- Limits how far a press's force spring can be squeezed, so that the spring is never overstressed.
- Sits between two flat aluminium plates that are 30 mm apart at rest. They may close by 6 mm and no more.
- A shoulder bolt, 6 mm in diameter, stands on the lower plate on the sleeve's axis, with its M5 thread in that plate. The upper plate slides on it through a 6.3 mm hole.
- The spring surrounds the bolt, with an inside diameter of 9.4 mm. The sleeve must not rub on it.
- Load: none in normal work. In a motor stall each sleeve takes about 150 N in compression.
- Warm air above a heated plate, no lubrication.
- Four in each machine, so 4,000 a year.

The sleeve lives in the ring between a 6 mm bolt and a 9.4 mm spring. Tube of 8 mm outside diameter with a 0.8 mm wall fits: its 6.4 mm bore leaves 0.2 mm around the bolt, and 0.7 mm stays free to the spring. So the part is only sawn from stock tube and tumbled to take off the burrs, with no turning.

Its length sets the stop: 30 − 6 = 24 mm.

The end face has 18 mm² of metal. At 150 N that presses on the aluminium plates with 8 MPa, which leaves no mark. The 6.4 mm bore is also just larger than the upper plate's 6.3 mm hole, so the whole end lands on solid metal when the sleeve is centred. Stainless 304 needs no plating in the warm air.

The model, in build123d:

```python
"""Stop sleeve."""

from build123d import *

FLOAT = 6
SPRING_L = 30
SLEEVE = (8, 0.8)
UP = (Align.CENTER, Align.CENTER, Align.MIN)
CENTRE, CUT = [(0, 0)], Mode.SUBTRACT


def rod(d, z0, z1, at=CENTRE, on=Plane.XY, mode=Mode.ADD):
    with Locations(on.offset(z0)), Locations(*at):
        Cylinder(d / 2, z1 - z0, align=UP, mode=mode)


def bore(d, z0, z1, at=CENTRE, on=Plane.XY):
    rod(d, z0, z1, at, on, CUT)


bore_d = SLEEVE[0] - 2 * SLEEVE[1]
d = SLEEVE[0]
length = SPRING_L - FLOAT

with BuildPart() as p:
    rod(d, 0, length)
    bore(bore_d, 0, length)

result = p.part
```
